- Carries the power inlets and switches of a small robot arm, where a user can reach them from above. One switch is the arm's only stop.
- Datum: the panel's centre; x across, rear towards +y.
- Supports: two spacers with 4-40 threads at (±34.3, 0), standing 19 mm high on a carrier 78 mm wide.
- Two toggle switches: M6 bush 8.5 mm long; body 8 mm in x by 13 mm in y, reaching 13.5 mm below the panel with its tags.
- Two DC sockets: M8 thread 11 mm long, 10 mm rim on top, nut 11 mm across flats below.
- In front, a circuit board ends at y = −19.8.
- Voltages: 6 V at up to 7.9 A, and 9 V. Live tags below must not short.
- Indoors; 500 a year.

I keep the four fittings in one row, with each socket outside its own switch: switches at x = ±7, sockets at ±21. At this 14 mm pitch a socket's nut clears the neighbouring switch body by at least 3.6 mm, enough to keep live metal apart.

The two switches look the same, and only one is the stop: the 6 V switch at x = 7. Switching off the 9 V leaves the servos powered. So a red self-adhesive STOP label, 12 × 8 mm, goes on top of the panel, centred at (7, −10). There it lies 2 mm inside the front edge and clears the switch's nut, 8 mm across flats, by over 1 mm. The switch is fitted with its lever towards the label when off.

The panel is polycarbonate, so it insulates and needs no bushes. At 3.2 mm it leaves 5.3 mm of the switch's bush for its 2 mm nut. A laser would char polycarbonate this thick, so a CNC router with a 2 mm cutter makes the outline and all six holes in one setup: 6.3 mm for the switches, 8.2 mm for the sockets and 3.1 mm for the screws.

The outline is 78 × 32 mm with 4 mm corners. It matches the carrier's width and stops 3.8 mm short of the board. Below the switch tags 5.5 mm stays free for the wires.

CAD program (CadQuery, mm):

```python
"""Switch panel."""

import cadquery as cq

T = 3.2  # 1/8 inch polycarbonate
CLEAR = 3.1  # clearance hole for 4-40
CARRIER_W = 78.0
PANEL_W = 32.0
PANEL_HOLES = [(-34.3, 0), (34.3, 0)]
SWITCH_X, SOCKET_X = (-7.0, 7.0), (-21.0, 21.0)  # the stop is at x = 7; red STOP label 12 x 8 on top, centred at (7, -10)

result = (
    cq.Workplane("XY")
    .box(CARRIER_W, PANEL_W, T, centered=(True, True, False))
    .edges("|Z")
    .fillet(4)
    .faces(">Z")
    .workplane(origin=(0, 0, T))
    .pushPoints(PANEL_HOLES)
    .hole(CLEAR)
    .pushPoints([(x, 0) for x in SWITCH_X])
    .hole(6.3)
    .pushPoints([(x, 0) for x in SOCKET_X])
    .hole(8.2)
)
```
